The rear bearing of a 35,000 rpm motor sits in a plastic housing, while its front bearing sits in a metal one that may be 0.15 mm out of line. This part goes between the rear bearing and its seat.

- Bearing: 19 mm outside, 6 mm wide, its front face level with the seat's mouth.
- Seat: 24 mm bore, 7.5 mm deep, closed at the back, with a tapered mouth.
- The housing is pushed over bearing and part together, unseen, along the axis.
- The outer ring must not spin, and the part must stay on the bearing during assembly.
- The shaft grows as it warms, and needs some free movement endways.
- It carries about half of a 0.38 kg rotor, among warm air, carbon dust and traces of grease.
- 40,000 a year.

Misalignment and grease together point to NBR rubber. The wall is 2.7 mm thick, enough to give by the 0.15 mm between the housings.

The bore is 18.6 mm, so the 19 mm bearing stretches it. The rubber's volume stays the same, so the outside grows from 24.05 to about 24.35 mm, and the 24 mm seat squeezes it. That grip stops the ring spinning.

A lip at the front, 17.2 mm across inside, snaps over the bearing's edge and keeps the boot on while the housing is fitted blind. The rear outer edge tapers by 0.8 mm over 1.5 mm to find the seat. A 1 mm rim behind the bearing stops 0.5 mm short of the seat's floor, which leaves the shaft room to grow. The boot is moulded, and its lip is stripped off the core.

The model, in CadQuery:

```python
"""Bearing boot. Its lip snaps over the rear bearing, which stretches it to 0.35 over the housing's seat. A taper leads it in, and it stops 0.5 short of the floor."""

import cadquery as cq

BEARINGS = {"6201": (12, 18.4, 32, 10), "608": (8, 12.5, 22, 7), "607": (7, 10.8, 19, 6)}  # bore, inner ring, outside, width
BOOT_D = 24.05
BOOT_BORE = 18.6
BOOT_L = 7
BOOT_LIP = 1


def turned(*profile):
    """A profile of (radius, z) revolved about z."""
    return cq.Workplane("XZ").polyline(profile).close().revolve(360, (0, 0), (0, 1))


inner, width, r = BOOT_BORE / 2, BEARINGS["607"][3], BOOT_D / 2
boot = turned(
    (inner, 0),
    (inner - 0.7, 0),
    (inner - 0.7, -0.3),
    (inner + 0.3, -BOOT_LIP),
    (r, -BOOT_LIP),
    (r, BOOT_L - 1.5),
    (r - 0.8, BOOT_L),
    (7.5, BOOT_L),
    (7.5, width),
    (inner, width),
)

result = boot
```
